Housing for an 8 W radio that rides on a robot's deck, to IP65; 120 a year. Origin: middle of the face toward the robot; x forward, y up, z away from the robot, mm.

- Bracket on that face: four M3 screws at x ±16.2, y 12 and −16.
- Two antenna sockets on top, x ±38, z 11, and two cable sockets in the rear end, y −12 and 5, z 15. All have M10×0.75 tails, about 10 long, with leads, and seal on the case's outside with their own O-rings.
- Radio module: 56×36, 11 high, held by M2.5 screws at x ±24.3, y 11.5 and −16.5. It gives its heat through its base.
- A flat lid closes the outer side on a 1.5 mm sealing cord.
- Two deck ribs under the bottom edge, at y −29, x ±26, carry it in a landing with 1,100 N. A knock on the top edge brings 150 N.

No fan. Sun, rain and mud.

The radio's heat must leave through a sealed wall, so the case is milled from a block of 6061, 106 x 58 x 26 mm, and painted. At this volume a casting tool would not pay.

The module sits on a pedestal that is solid down to the fins. Eleven slots, 3.2 mm wide, run down the inner face 3 mm deep and across the top 7 mm deep. The top wall is 11 mm thick, so 4 mm stay under the slots. A thin rib joins the top fins. This rib and the lid close each top slot into a pocket 17.4 mm long and 7 deep, which by itself could not drain and would hold rain and mud against the lid's joint. So each slot has a 3 mm hole through the rib, drilled from the inner face. It cuts 0.1 mm into the slot's floor, so that no sill holds water back, and leaves 4.1 mm of the rib above it. The water then runs down the inner face's slots. At x ±16.2 the bracket's screws all but fill these and would dam it, so right above each screw a cut, as wide and deep as the slot, leads through the fin to the next slot toward the middle.

At both ends of the pedestal the cavity is deeper, down to z 4.5, which gives the sockets' tails and leads their room.

The bracket's holes are tapped in the floors of slots and stop 2.2 mm short of the cavity, so they cannot leak. The socket holes are threaded through the walls.

The bottom wall is 6 mm thick and rests on the deck's ribs. A groove, 2 mm wide and 1.15 deep, runs round the cavity for the cord, inside the lid's corner screws.

The part in CadQuery (millimetres):

```python
"""Radio case, drawn lying on the face toward the robot: UP and DOWN run along z, and RIGHT is down the standing case, toward -y."""

import cadquery as cq

SIDES = (1, -1)  # the two ways along an axis: front and rear in x, top and bottom in y
RADIO_CORD = (1.5, 2, 1.15)
RADIO_L = 106
RADIO_H = 58
CASE_T = 26
RADIO_R = 2
FIN_SLOTS, FIN_PITCH, SLOT_W, SLOT_TOP_DEPTH, SLOT_FACE_DEPTH = 11, 5.4, 3.2, 7, 3
FIN_RIB = (7, 8.6)  # a rib joins the top fins
DRAIN_D, DRAIN_SINK = 3, 0.1  # a hole through the rib drains each top slot, and cuts this far into its floor
CAVITY_L, CAVITY_H, CAVITY_V, CAVITY_R, PEDESTAL_Z, END_POCKET_L, END_POCKET_Z = 94, 41, -2.5, 5.5, 11, 17, 4.5
LID_HOLES = [(u * 49, v * 25.2) for u in SIDES for v in SIDES]
RADIO_MODULE_HOLES = [(u * 24.3, CAVITY_V + v * 14) for u in SIDES for v in SIDES]
RADIO_LAND = 2
BRACKET_HOLES = [(u * 3 * FIN_PITCH, v) for u in SIDES for v in (12, -16)]
BRACKET_CUTS = [(u * 2.5 * FIN_PITCH, v) for u in SIDES for v in (15, -13)]  # through a fin right above each screw, which would dam its slot
ANTENNA_U = 38
ANTENNA_W = 11
PORT_V = (-12, 5)
PORT_W = 15
PORT_THREAD = 10
ANTENNA_TAP, PORT_TAP, BRACKET_TAP, LID_TAP, MODULE_TAP = 14, 9, 5.8, 7, 6  # depths of the tapped holes


def cord_band(area, width, height):
    """A tongue or groove along the edge of area."""
    return area(width / 2).extrude(height).cut(area(-width / 2).extrude(height))


def radio_cord_face(grow=0):
    """The area inside the centre line of the lid's cord, grown all round."""
    out = RADIO_LAND + grow
    area = cq.Sketch().rect(CAVITY_L + 2 * out, CAVITY_H + 2 * out).vertices().fillet(CAVITY_R + out)
    return cq.Workplane("XY", origin=(0, CAVITY_V, CASE_T)).placeSketch(area)


top = RADIO_H / 2
case = (
    cq.Workplane("XY")
    .box(RADIO_L, RADIO_H, CASE_T, centered=(True, True, False))
    .edges("|Z")
    .fillet(RADIO_R)
)

# fins across the top and down the inboard face
case = case.cut(
    cq.Workplane("XY").rarray(FIN_PITCH, 1, FIN_SLOTS, 1).box(SLOT_W, RADIO_H, 2 * SLOT_FACE_DEPTH)
)
case = case.cut(
    cq.Workplane("XY").pushPoints(BRACKET_CUTS).box(FIN_PITCH, SLOT_W, 2 * SLOT_FACE_DEPTH)
)
top_slots = [
    ((k - FIN_SLOTS // 2) * FIN_PITCH, w)
    for w in (FIN_RIB[0] - CASE_T / 2, FIN_RIB[1] + CASE_T / 2)
    for k in range(FIN_SLOTS)
]
case = case.cut(
    cq.Workplane("XZ", origin=(0, top, 0))
    .pushPoints(top_slots)
    .slot2D(CASE_T, SLOT_W, 90)
    .extrude(SLOT_TOP_DEPTH)
)
drain_v = top - SLOT_TOP_DEPTH - DRAIN_SINK + DRAIN_D / 2
case = case.cut(
    cq.Workplane("XY", origin=(0, drain_v, 0))
    .rarray(FIN_PITCH, 1, FIN_SLOTS, 1)
    .circle(DRAIN_D / 2)
    .extrude(FIN_RIB[1] + SLOT_W / 2)
)

case = case.cut(
    cq.Workplane("XY", origin=(0, CAVITY_V, PEDESTAL_Z))
    .box(CAVITY_L, CAVITY_H, CASE_T, centered=(True, True, False))
    .edges("|Z")
    .fillet(CAVITY_R)
)
case = case.cut(
    cq.Workplane("XY", origin=(0, CAVITY_V, END_POCKET_Z))
    .rarray(CAVITY_L - END_POCKET_L, 1, 2, 1)
    .box(END_POCKET_L, CAVITY_H, CASE_T, centered=(True, True, False))
    .edges("|Z")
    .fillet(CAVITY_R)
)
case = case.cut(cord_band(radio_cord_face, RADIO_CORD[1], -RADIO_CORD[2]))

taps = [
    cq.Workplane("XZ", origin=(0, top, 0))
    .pushPoints([(s * ANTENNA_U, ANTENNA_W) for s in SIDES])
    .circle(PORT_THREAD / 2)
    .extrude(ANTENNA_TAP),
    cq.Workplane("YZ", origin=(-RADIO_L / 2, 0, 0))
    .pushPoints([(v, PORT_W) for v in PORT_V])
    .circle(PORT_THREAD / 2)
    .extrude(PORT_TAP),
    cq.Workplane("XY", origin=(0, 0, SLOT_FACE_DEPTH))
    .pushPoints(BRACKET_HOLES)
    .circle(3 / 2)
    .extrude(BRACKET_TAP),
    cq.Workplane("XY", origin=(0, 0, CASE_T))
    .pushPoints(LID_HOLES)
    .circle(2.5 / 2)
    .extrude(-LID_TAP),
    cq.Workplane("XY", origin=(0, 0, PEDESTAL_Z))
    .pushPoints(RADIO_MODULE_HOLES)
    .circle(2.5 / 2)
    .extrude(-MODULE_TAP),
]
for tap in taps:
    case = case.cut(tap)

result = case
```
